- The outlet through which a floor scrubber's squeegee gives dirty water and air to the suction hose.
- Datum: the top face of the squeegee's 12 mm aluminium plate, at the centre of its 36 mm suction hole.
- The hose is rubber, 38 mm inside and 44 outside. It comes down from above and tugs sideways as the squeegee swings 16° each way.
- A carrier plate 6 mm thick lies on the same face; its edge passes 26 mm ahead of the hole's centre. The head of the carrier's pivot screw, 18 mm across, ends 23.6 mm ahead of that centre, 18 to 36 mm above the datum.
- Suction up to 18 kPa; water, grit and detergent.
- The hose is pulled off by hand to clear blockages.
- 300 a year.

Grit and threads of mop catch on any step, so the bore should continue the 36 mm hole. A tube of 40 × 2 does that exactly. Its outside is 2 mm larger than the hose's bore, so the rubber stretches by 5% and grips, yet still pulls off by hand. Suction pushes the hose on and doesn't lift it.

The tube is 44 long. That leaves a good length for the hose above the weld and the 6 mm carrier plate. With a radius of 20 it clears the plate's edge by 6 and the pivot screw's head by 3.6. The hose stretched over it is about 45.7 across, so it passes that head with only 0.7 to spare. If it touches, it hardly rubs, because the head doesn't move against the tube.

I take 6063-T6, a common alloy for drawn and extruded tube, because it can be TIG-welded to the aluminium plate and needs no paint against neutral detergents. The piece is only sawn to length and deburred at both ends, so that no burr catches threads or cuts the hose or a hand. A barb would hold the hose better, but it would need turning and make clearing a blockage harder.

The part in CadQuery (millimetres):

```python
"""Suction stub."""

import cadquery as cq

CARRIER_LOW = 64
PORT_D = 40
PORT_WALL = 2
PORT_TOP = 108

result = (
    cq.Workplane("XY")
    .circle(PORT_D / 2)
    .circle(PORT_D / 2 - PORT_WALL)
    .extrude(PORT_TOP - CARRIER_LOW)
)
```
